- Upper housing of a small suction blower under a lift-out dust bin; 1.3 l/s, about 400 Pa.
- Datum: impeller axis, z = 0 on the flat plate that closes the housing below.
- Two curved lips on that plate, 1 wide and 1 high, locate the housing; they stand 0.15 inside its wall.
- Impeller: 53 across, z 0.6 to 9.2, 10,000 rpm, anticlockwise from above.
- Plate screws, 2.3, at (−27, 27), (25, 26), (−27, −30), (30, −36).
- Bin above: round port of 28 on the axis, underside z 14.5. A foam ring, 28 by 35, hangs under it to z 11.5 and should be pressed in by 1.
- Exhaust grille in the robot's wall: inner face at x 83, y ±13, z 0 to 9.9.
- With the bin out, an adult's finger must not reach the impeller.
- 200,000 a year.

The air has to slow down gradually on its way to the grille, so the wall follows two arcs, of radius 31 and 37, with shifted centres. The gap round the impeller grows from 2 near the tongue to nearly 12 where the straight duct begins. The duct ends 27 wide and 9.9 high, just covering the grille, and the air leaves at about 5 m/s.

The roof's inner face at z 9.9 leaves 0.7 over the blades. A round rim on it reaches z 12.5 and presses 1 mm into the foam.

Five parallel bars cross the inlet, 1.4 thick and 5.2 from middle to middle, each reaching the inlet's edge. They end at z 13.3, below the bin, and the blades turn 4.1 below their tops. The gaps are under 4, behind which ISO 13857 asks for at least 2, for adults and for children from three years. Three bars that cross on the axis would pass a circle of 8. Behind a round hole of 8 the standard asks for at least 5, and for more behind a wedge as wide, so an adult's fingertip could reach the impeller, and a small child's finger would go in further still. The five bars leave about 410 mm² of the inlet open, which the air passes at about 3 m/s.

It is moulded in ABS, 1.4 thick and open below. The duct's end is open too, and its mouth leans a little, so the core draws without a slide. Four ears take the screws.

The model, in CadQuery:

```python
"""Blower scroll.

The impeller's axis is x = y = 0. Heights are above the floor on which the robot stands: the brief's z = 0 is SCROLL_Z, 20.7.
"""

from math import asin, atan2, cos, degrees, hypot, radians, sin, tan
import cadquery as cq

THIN = 1.4
DRAFT = 1
INNER_R, OUTER_R = 0.8, 2.2                 # where a wall meets its floor
CLEAR_D = 2.6
BODY_R = 125
PORT_Z = 32
FAN_PLATE_Z = 19.3
SCROLL_Z = FAN_PLATE_Z + THIN
SCROLL_ARCS = ((-2.5, 31), (3.5, 37))       # centre x and radius of the volute's two arcs
TONGUE_ANGLE, TONGUE_R, DUCT_ANGLE, DUCT_END_X, DUCT_HALF, INLET_D = -32, 2, 18, 81.5, 13.5, 28
GUARD_BARS, GUARD_PITCH, GUARD_TOP_Z = 5, 5.2, 34         # the gaps between the bars stay under 4
FAN_SCREWS = [(-27, 27), (25, 26), (-27, -30), (30, -36)]
BIN_Z = 35.2
FOAM_THICK, FOAM_WIDTH, FOAM_SQUEEZE = 3, 3.5, 1        # closed-cell EPDM sponge, 15 kPa; the narrow rim presses into it with about 1.8 N
FOAM_Z = BIN_Z - FOAM_THICK
SEAL_Z = FOAM_Z + FOAM_SQUEEZE


def polar(r, angle, x=0, y=0):
    return x + r * cos(radians(angle)), y + r * sin(radians(angle))


def turned(points):
    """An outline of (radius, z) turned about the impeller's axis."""
    return cq.Workplane("XZ").polyline(points).close().revolve(360, (0, 0, 0), (0, 1, 0))


def volute_outline(z, grow, beyond):
    """Two arcs of a spiral, the tongue, and the straight duct to the grille."""
    (x1, r1), (x2, r2) = SCROLL_ARCS
    end = DUCT_END_X + beyond
    corner = polar(r1, TONGUE_ANGLE, x1)
    slope = degrees(atan2(DUCT_HALF - corner[1], DUCT_END_X - corner[0]))
    # the tongue's round touches the first arc and the duct's inner wall
    aside = TONGUE_R + r1 * sin(radians(TONGUE_ANGLE - slope))
    touch = slope + degrees(asin(aside / (r1 + TONGUE_R)))
    centre = polar(r1 + TONGUE_R, touch, x1)
    tongue_r = TONGUE_R - grow
    start = polar(r1 + grow, touch, x1)
    tip = polar(tongue_r, (touch + slope + 90) / 2 + 180, *centre)
    inner = polar(tongue_r, slope - 90, *centre)
    heel = polar(r2 + grow, DUCT_ANGLE - 90, x2)
    return (
        cq.Workplane("XY", origin=(0, 0, z))
        .moveTo(*start)
        .threePointArc((x1, r1 + grow), (x1 - r1 - grow, 0))
        .threePointArc((x2, -r2 - grow), heel)
        .lineTo(end, heel[1] + (end - heel[0]) * tan(radians(DUCT_ANGLE)))
        .lineTo(end, inner[1] + (end - inner[0]) * tan(radians(slope)))
        .lineTo(*inner)
        .threePointArc(tip, start)
        .close()
        .val()
    )


def volute(z1, grow, beyond, r):
    """The volute from SCROLL_Z to z1, narrowing by the draft angle; r rounds the edge at z1."""
    narrow = (z1 - SCROLL_Z) * tan(radians(DRAFT))
    body = cq.Solid.makeLoft(
        [volute_outline(SCROLL_Z, grow, beyond), volute_outline(z1, grow - narrow, beyond)], True
    )
    return cq.Workplane(obj=body).faces(">Z").edges("not >X").fillet(r)


def blower_ears():
    """Round-ended lugs, each from its root to its screw."""
    ears = cq.Workplane("XY", origin=(0, 0, SCROLL_Z))
    for x, y in FAN_SCREWS:
        ear = (
            cq.Workplane("XY", origin=(0.9 * x, 0.9 * y, SCROLL_Z))
            .slot2D(0.2 * hypot(x, y) + 6.4, 6.4, degrees(atan2(y, x)))
            .extrude(THIN)
        )
        ears = ears.add(ear)
    return ears


def make_blower_scroll():
    scroll = volute(PORT_Z, THIN, 4, OUTER_R)
    lean = (PORT_Z - SCROLL_Z) * tan(radians(DRAFT))
    duct_end = (
        cq.Workplane("XZ")
        .polyline([(DUCT_END_X, SCROLL_Z), (BODY_R, SCROLL_Z), (BODY_R, PORT_Z), (DUCT_END_X - lean, PORT_Z)])
        .close()
        .extrude(BODY_R, both=True)
    )
    scroll = scroll.cut(duct_end)
    for ear in blower_ears().vals():
        scroll = scroll.union(cq.Workplane(obj=ear))
    scroll = scroll.cut(volute(PORT_Z - THIN, 0, 2, INNER_R))
    scroll = scroll.cut(turned([(0, PORT_Z - THIN), (INLET_D / 2 - 0.6, PORT_Z - THIN), (INLET_D / 2 - 0.6, PORT_Z - 0.6), (INLET_D / 2, PORT_Z), (0, PORT_Z)]))
    scroll = scroll.cut(
        cq.Workplane("XY", origin=(0, 0, SCROLL_Z)).pushPoints(FAN_SCREWS).circle(CLEAR_D / 2).extrude(THIN)
    )
    # the rim that presses into the bin's foam ring
    middle = (INLET_D + FOAM_WIDTH) / 2
    scroll = scroll.union(turned([(middle - 0.7, PORT_Z), (middle + 0.7, PORT_Z), (middle + 0.6, SEAL_Z), (middle - 0.6, SEAL_Z)]))
    # parallel bars over the inlet keep fingertips off the impeller when the bin is out; they end inside the foam ring
    guard = cq.Workplane("XY", origin=(0, 0, PORT_Z - THIN))
    height = GUARD_TOP_Z - (PORT_Z - THIN)
    within = guard.circle((INLET_D - 0.2) / 2).extrude(height, taper=DRAFT)
    bar = cq.Workplane("XY", origin=(0, 0, PORT_Z - THIN)).rect(INLET_D, THIN).extrude(height, taper=DRAFT)
    for k in range(GUARD_BARS):
        scroll = scroll.union(bar.translate((0, (k - (GUARD_BARS - 1) / 2) * GUARD_PITCH, 0)).intersect(within))
    return scroll


result = make_blower_scroll()
```
